- Frames and seals the hinged lid of an outdoor robot base, and closes the top of its lower body.
- Datum: seam plane with the lower body, z 0, on the body's centre (mm).
- Lower body: outline 472 x 310, corners cut 34 x 17, wall 2.5. Eight M4 x 16 screws at (±228, 0), (0, ±147), (±212.3, ±140.9). Inside the wall at each screw, a nut block 18 wide ends flush with the seam. A foam cord in the rim, 1.1 to 2.7 in from the edge, and an O-ring in each nut block seal against this part.
- Lid: 354 x 249 x 3, corners R50, top at z 33.5; hollow seal 4 wide, 3 high, to be squeezed by a third.
- Supports: steel rails, each with an aluminium strip 240 x 10 at y ±122, top at z 26.5; the strips are shims, picked at a dry fit so that this part seats on seam and strips at once.
- Hinges: M4 screws at x -190.5, y ±37.5 and ±56.5.
- Loads: 667 N from the lid down to the strips; about 220 N forward and down at the hinges when the open lid is pushed.
- Rain, sun. 100 a year.

The payload only passes through this part. A ledge 4 mm thick fills the height between strips and lid, and 667 N over two 240 x 10 mm strips is 0.14 MPa, so a plastic will do. ASA is chosen for sunlight, and moulding forms ledge, ribs and bosses together.

The mould parts at the seam, so everything inside draws downward with 0.6 degrees of draft. The ledge reaches 11 mm under the lid and has a groove 2 deep, which squeezes the 3 mm seal by a third. A gap of 1 mm surrounds the lid.

A lip 2 mm deep drops inside the lower body's wall; it locates the part and sheds splashes. The seam screws sit in 9 mm bores.

As drawn, the seam is poorly sealed at one place. The flat for the mould's gate, 14 mm long on the left side, is cut 2 mm in from the edge, so at most 0.7 of the foam cord's 1.6 mm is squeezed there and rain may pass. The flat must be only 1 mm deep, which clears the cord.

Hinge screws enter heat-set inserts in 11.5 mm bosses, since threads in ASA would wear. Ribs behind the bosses take the push on the open lid down to the seam. Others hold up the ledge at both ends, where no steel backs it.

CAD program (FreeCAD, mm):

```python
"""Surround. X points forward, Y left. Heights count from the ground, so the brief's z 0, the seam, lies at 248.5 here."""

import math
import FreeCAD as App
import Part
from FreeCAD import Vector

SEAM_Z = 248.5
TOP_Z = 282
SEAM_PLAN = (236, 138, 202, 155)
TOP_PLAN = (201, 133, 168, 149.5)
END_X, SIDE_Y = SEAM_PLAN[0], SEAM_PLAN[3]
WALL = 2.5
DRAFT = 0.6  # on the upright walls
LEAN = math.tan(math.radians(DRAFT))
FACET_R = 1  # blends the surround's facets
LIP_INSET, LIP_W, LIP_H = WALL + 0.25, 1.5, 2  # on the surround, inside the lower body's wall
GATE_X, GATE_W, GATE_H = 30, 14, 1.8  # a flat for the mould's gate on the surround's left side
SEAM_INSET, CORNER_SCREW = 8, 22.5  # the screws' distance from the seam's edge, and along a cut corner
UP = Vector(0, 0, 1)
CORNER_WAY = math.degrees(math.atan2(SEAM_PLAN[0] - SEAM_PLAN[2], SEAM_PLAN[3] - SEAM_PLAN[1]))
CORNER = App.Placement(Vector(SEAM_PLAN[0], SEAM_PLAN[1], 0), App.Rotation(UP, CORNER_WAY))
CORNER_X, CORNER_Y, _ = CORNER.multVec(Vector(-SEAM_INSET, CORNER_SCREW, 0))
SEAM_SCREWS = [  # x, y and the way out, square to the wall
    *[(s * (END_X - SEAM_INSET), 0, 90 - s * 90) for s in (1, -1)],
    *[(0, s * (SIDE_Y - SEAM_INSET), s * 90) for s in (1, -1)],
    *[(e * CORNER_X, s * CORNER_Y, s * (90 - e * (90 - CORNER_WAY))) for e in (1, -1) for s in (1, -1)],
]
SEAM_BORE_D, SEAM_HEAD_Z = 9, 251.5
BLOCK_W = 18  # the nut blocks, for which the lip is cut away
RIB_T, BOSS_WALL, RIB_X = 1.4, 2, (60, 120, 180)
END_RIB_Y = (0, 18.5, 37.5, 56.5, 75.5, 94.5)  # under the surround's ends, where no rail backs the ledge
END_RIB_X, HINGE_RIB_Z, HINGE_RIB_KNEE, HINGE_BEAM_L = 168, 259, 208, 256  # the rear ones take a push on the open lid down to the seam
INSERT_D = 5.6
INSERT_HOLE = 10
INSERT_BOSS_D = 11.5
LID_L, LID_W, LID_R, LID_GAP = 354, 249, 50, 1
LID_T = 3
LEDGE_Z = TOP_Z - LID_T
LEDGE_W, LEDGE_T = 11, 4
GASKET_INSET = 2.5
GASKET_W = 4
GASKET_GROOVE = 2
HINGE_X = -176
HINGE_Y = 47
HINGE_SCREW_X, HINGE_SCREW_Y = 14.5, 9.5
CLEAR = {2: 2.4, 2.5: 2.7, 3: 3.4, 4: 4.5, 5: 5.5, 6: 6.6}  # clearance holes
BOTH = (1, -1)
LID_HINGE_HOLES = [(HINGE_X + HINGE_SCREW_X, s * HINGE_Y + j * HINGE_SCREW_Y) for s in BOTH for j in BOTH]
FIXED_HINGE_HOLES = [(HINGE_X - HINGE_SCREW_X, y) for _, y in LID_HINGE_HOLES]
SEAM_PLACES = [App.Placement(Vector(x, y, SEAM_Z), App.Rotation(UP, way)) for x, y, way in SEAM_SCREWS]


def plan(z, inset=0):
    """The corners of the body's eight-sided outline at a height between the seam and the top."""
    share = max(z - SEAM_Z, 0) / (TOP_Z - SEAM_Z)
    end_x, end_y, side_x, side_y = (a + (b - a) * share for a, b in zip(SEAM_PLAN, TOP_PLAN))
    half = [(end_x, end_y), (side_x, side_y), (-side_x, side_y), (-end_x, end_y)]
    corners = [Vector(x, y, z) for x, y in half + [(-x, -y) for x, y in half]]
    points = []
    for i, corner in enumerate(corners):
        inward_1 = UP.cross(corner - corners[i - 1]).normalize()
        inward_2 = UP.cross(corners[(i + 1) % len(corners)] - corner).normalize()
        points.append(corner + (inward_1 + inward_2) * (inset / (1 + inward_1.dot(inward_2))))
    return points


def raised(points, height):
    return [point + Vector(0, 0, height) for point in points]


def loft(*outlines):
    """A solid with flat sides between outlines, each given by its corners."""
    return Part.makeLoft([Part.makePolygon(points + points[:1]) for points in outlines], True, True)


def lid_plan(z, inset=0):
    x, y = LID_L / 2 - LID_R, LID_W / 2 - LID_R
    arcs = [
        Part.makeCircle(LID_R - inset, Vector(i * x, j * y, z), UP, start, start + 90)
        for i, j, start in ((1, 1, 0), (-1, 1, 90), (-1, -1, 180), (1, -1, 270))
    ]
    edges = []
    for arc, following in zip(arcs, arcs[1:] + arcs[:1]):
        line = Part.makeLine(arc.valueAt(arc.LastParameter), following.valueAt(following.FirstParameter))
        edges += [arc, line]
    return Part.Wire(edges)


def lid_band(z, inset, width, height):
    outer, inner = (Part.Face(lid_plan(z, i)).extrude(Vector(0, 0, height)) for i in (inset, inset + width))
    return outer.cut(inner)


def drafted_lid(z, inset, height):
    """A pocket in the lid's shape that widens upwards from its floor."""
    return Part.makeLoft([lid_plan(z, inset), lid_plan(z + height, inset - height * LEAN)], True, True)


def drafted_oblong(place, length, width, height):
    """A rib that widens upwards from its tip at a place."""
    x, y, grow = length / 2, width / 2, height * LEAN
    rib = Part.makeWedge(-x, 0, -y, -y - grow, -x - grow, x, height, y, y + grow, x + grow)
    rib.rotate(Vector(0, 0, 0), Vector(1, 0, 0), 90)
    rib.translate(place)
    return rib


def drafted_disc(place, diameter, height, way=0):
    """A boss or bore that widens upwards from its tip at a place."""
    cone = Part.makeCone(diameter / 2, diameter / 2 + height * LEAN, height)
    cone.rotate(Vector(0, 0, 0), UP, way)
    cone.translate(place)
    return cone


def surround_room():
    """All that the core leaves open under the surround, up to the ledge."""
    top, foot, ledge = TOP_Z - WALL, SEAM_Z - LIP_H, LEDGE_Z - LEDGE_T
    bosses = [Vector(x, y, TOP_Z - INSERT_HOLE - BOSS_WALL) for x, y in FIXED_HINGE_HOLES]
    rib_y, rib_x, rib_length = sorted({s * y for y in END_RIB_Y for s in BOTH}), (END_X + END_RIB_X) / 2, END_X - END_RIB_X - 2

    below = [(0, HINGE_RIB_Z), (-HINGE_RIB_KNEE, HINGE_RIB_Z), (SEAM_INSET - END_X, SEAM_Z), (0, SEAM_Z)]
    below = Part.makePolygon([Vector(x, -SIDE_Y, z) for x, z in below + below[:1]])
    below = Part.Face(below).extrude(Vector(0, 2 * SIDE_Y, 0))
    hinge_ribs = [
        drafted_oblong(Vector(-rib_x, y, SEAM_Z + 1), rib_length, RIB_T - 0.3, top - SEAM_Z).cut(below) for y in rib_y
    ]
    hinge_ribs.append(drafted_oblong(Vector(-END_RIB_X - 1, 0, HINGE_RIB_Z - 1), RIB_T + 0.4, HINGE_BEAM_L, TOP_Z - HINGE_RIB_Z))

    room = loft(
        raised(plan(SEAM_Z, LIP_INSET + LIP_W), -LIP_H),
        raised(plan(SEAM_Z, LIP_INSET + LIP_W + (top - foot) * LEAN), top - SEAM_Z),
    )
    low, high = plan(SEAM_Z), plan(TOP_Z)
    for i, corner in enumerate(low):
        outward = (low[(i + 1) % len(low)] - corner).cross(high[i] - corner).normalize()
        room = room.cut(Part.makeCylinder(600, 100, corner - outward * WALL, outward))
    room = room.cut(drafted_lid(ledge, -LID_GAP - WALL, LID_T + LEDGE_T))  # ledge
    room = room.cut([
        drafted_disc(Vector(x, y, SEAM_Z), SEAM_BORE_D + 2 * BOSS_WALL, TOP_Z - SEAM_Z, way) for x, y, way in SEAM_SCREWS
    ])
    room = room.cut([drafted_disc(boss, INSERT_BOSS_D, 20) for boss in bosses])
    room = room.cut([drafted_oblong(Vector(rib_x, y, bosses[0].z), rib_length, RIB_T, INSERT_HOLE) for y in rib_y])
    room = room.cut(hinge_ribs)
    room = room.cut([drafted_oblong(Vector(e * x, 0, ledge + 0.5), RIB_T, 2 * SIDE_Y, 10) for x in RIB_X[:2] for e in BOTH])
    return room


surround = loft(plan(SEAM_Z), plan(TOP_Z))
surround = surround.makeFillet(FACET_R, [e for e in surround.Edges if e.CenterOfMass.z > SEAM_Z + 1])
lip = loft(plan(SEAM_Z, LIP_INSET), raised(plan(SEAM_Z, LIP_INSET + 0.4), -LIP_H))  # locates the surround and sheds splashes
surround = surround.fuse(lip).removeSplitter()
block = Part.makeBox(2 * SEAM_INSET, BLOCK_W + 0.6, LIP_H, Vector(-SEAM_INSET, -(BLOCK_W + 0.6) / 2, -LIP_H))
surround = surround.cut([block.transformed(place.toMatrix()) for place in SEAM_PLACES])
gate = Part.makeBox(GATE_W, 2, GATE_H, Vector(GATE_X - GATE_W / 2, SIDE_Y - 2, SEAM_Z))
surround = surround.fuse(gate).removeSplitter()
surround = surround.cut(surround_room())
surround = surround.cut(drafted_lid(LEDGE_Z, -LID_GAP, LID_T))
surround = surround.cut(drafted_lid(LEDGE_Z - LEDGE_T, LEDGE_W, LEDGE_T))
surround = surround.cut(lid_band(LEDGE_Z - GASKET_GROOVE, GASKET_INSET - 0.5, GASKET_W + 1, GASKET_GROOVE))
surround = surround.cut([drafted_disc(Vector(x, y, SEAM_HEAD_Z), SEAM_BORE_D, TOP_Z - SEAM_Z) for x, y, _ in SEAM_SCREWS])
surround = surround.cut([
    Part.makeCylinder(CLEAR[4] / 2, SEAM_HEAD_Z - SEAM_Z + 2, Vector(x, y, SEAM_Z - 1)) for x, y, _ in SEAM_SCREWS
])
surround = surround.cut([
    Part.makeCylinder(INSERT_D / 2, INSERT_HOLE, Vector(x, y, TOP_Z - INSERT_HOLE)) for x, y in FIXED_HINGE_HOLES
])

result = surround.removeSplitter()
Part.show(result)
```
